A drone's rotor motor has its magnets on the outside, spinning round the windings. This piece carries the magnets, closes their magnetic circuit and joins them to the bell above.

- Bell: a spigot of 123.88 mm, 6 mm long, under a 135 mm rim. Depths below count from the rim's underside.
- Magnets: a ring of 28, together 190 g, 123.94 mm outside and 2.8 mm thick, from 7 to 35 deep. They are bonded in.
- Room: 175 mm across, and 47 deep to the fixed plate.
- Speed: up to 4,900 rpm, with 16 N m of motor torque.
- Cooling air with dust and some damp flows past.
- Quantity: 100 a year.

The magnets' flux has to return through this ring, so it must be iron; aluminium would hold the magnets but waste them. I turn it from thick mild steel tube in S235, held in pie jaws so that the thin wall stays round.

The bore is 124 mm in one diameter from end to end. That leaves 0.12 mm on the bell's spigot and 0.06 mm on the magnets for adhesive. The length is 37 mm, so the wall runs 2 mm past the magnets.

The wall is 2.5 mm. At 4,900 rpm the magnets pull outward with 0.19 × 513² × 0.061 = 3.0 kN, which is 7 MPa of hoop stress over their length, and the ring's own weight adds about 8. Strength is no problem. Flux is tighter: with about 0.9 T at the magnets, half a magnet's width of 5.6 mm sends 5.6 × 0.9 / 2.5 = 2 T through the wall, where mild steel saturates. I accept that to keep the spinning mass down, and the motor's torque must be measured with this ring. The surface is blackened, which alone doesn't keep rust off in damp air. So the bore is degreased for the adhesive, and once magnets and bell are bonded in, the steel left bare gets a thin coat of clear lacquer.

CAD program (build123d, mm):

```python
"""Magnet can. The magnets' iron return. z points up; the underside of the bell's rim is at z = 31."""

from build123d import *

STATOR_STACK = (-4, 24)
CAN_D = 129
CAN_BORE = 124
CAN_FOOT = STATOR_STACK[0] - 2
BELL_RIM = 31
STANDING = (Align.CENTER, Align.CENTER, Align.MIN)


def rod(places, d, start, end, mode=Mode.ADD):
    """A cylinder along each place's z."""
    with Locations(*[place * Pos(0, 0, min(start, end)) for place in places]):
        Cylinder(d / 2, abs(end - start), align=STANDING, mode=mode)


HERE = [Location()]

with BuildPart() as can:
    rod(HERE, CAN_D, CAN_FOOT, BELL_RIM)
    chamfer(can.edges().filter_by(GeomType.CIRCLE), 0.3)
    rod(HERE, CAN_BORE, CAN_FOOT, BELL_RIM, Mode.SUBTRACT)

result = can.part
```
